In a cabinet of acid valves, leaks must run over this part to a well where floats detect them.

Dimensions are from the part's middle, along its surface.

- Walls: polypropylene, enclosing 730 × 230 mm. Seats 3 mm deep and at least 10.2 mm wide run round them, already falling 1.5 degrees to the right.
- Well: hangs below, 340 mm right and 39 mm forward. Its round-ended polypropylene spigot, 88 mm front to back and 38 mm wide, rises 10 mm from a shoulder. No step may hold liquid back.
- Waste fitting: M32 thread, square to the surface, 248.5 mm right and 45 mm to the rear. It must shift up to 2 mm each way to meet its tube. Its gasket below is 50 mm outside, its nut above 46 mm.
- Load: up to 8 litres of leaked hydrofluoric acid, peroxide or ammonia water, about 80 N, without a drip.
- 40 pieces a year.

The seats carry the slope, so the floor can be a plain flat sheet: 10 mm polypropylene, 736 × 236 mm, with 3 mm of every edge inside a wall. It welds to walls and well, which keeps 8 litres of acid in without a gasket at those joints. The load is small, 80 N spread over a sheet that spans 230 mm from front to rear.

The well's opening is 88.2 × 38.2 mm, 0.1 mm clear of the spigot all round, so the well centres itself for welding. As the sheet is as thick as the spigot is high, the rim ends flush with the upper face and a thin film of liquid can run in.

The waste hole is 36 mm for an M32 thread. This gives the 2 mm of shift each way that the tube needs. Even when the fitting is fully shifted, its gasket still covers 5 mm of floor on the narrow side.

A router cuts the outline and both openings through the sheet.

The part in FreeCAD (millimetres):

```python
"""Floor."""

import math
import FreeCAD as App
import Part
from FreeCAD import Vector

WIDTH = 750
DEPTH = 250
WALL = 10
INNER_W, INNER_D = WIDTH - 2 * WALL, DEPTH - 2 * WALL
FLOOR_FALL = 1.5
DADO = 3
DADO_PLAY = 0.2
FLOOR_L, FLOOR_W = INNER_W + 2 * DADO, INNER_D + 2 * DADO
WELL_X = 340
WELL_Y = 86
WELL_W = 30
WELL_L = 80
WELL_SPIGOT = 4
WASTE_HOLE = 36
WASTE_SEAL_Z = 26
LINE_Y = 170
DRAIN_X = 249


def well_outline(z, wall):
    """The well seen from above, so much larger all round, drawn at height z."""
    r = WELL_W / 2 + wall
    y = (WELL_L - WELL_W) / 2
    edges = [
        Part.LineSegment(Vector(r, -y, z), Vector(r, y, z)).toShape(),
        Part.Arc(Vector(r, y, z), Vector(0, y + r, z), Vector(-r, y, z)).toShape(),
        Part.LineSegment(Vector(-r, y, z), Vector(-r, -y, z)).toShape(),
        Part.Arc(Vector(-r, -y, z), Vector(0, -y - r, z), Vector(r, -y, z)).toShape(),
    ]
    return Part.Face(Part.Wire(edges))


WASTE_AT = (DRAIN_X / math.cos(math.radians(FLOOR_FALL)) - (WASTE_SEAL_Z - WALL / 2) * math.tan(math.radians(FLOOR_FALL)), LINE_Y - DEPTH / 2)

floor = Part.makeBox(FLOOR_L, FLOOR_W, WALL, Vector(-FLOOR_L / 2, -FLOOR_W / 2, -WALL / 2))
well = well_outline(-WALL, WELL_SPIGOT + DADO_PLAY / 2).extrude(Vector(0, 0, 2 * WALL))
floor = floor.cut(well.translated(Vector(WELL_X, WELL_Y - DEPTH / 2, 0)))
floor = floor.cut(Part.makeCylinder(WASTE_HOLE / 2, 2 * WALL, Vector(*WASTE_AT, -WALL)))

result = floor
Part.show(result)
```
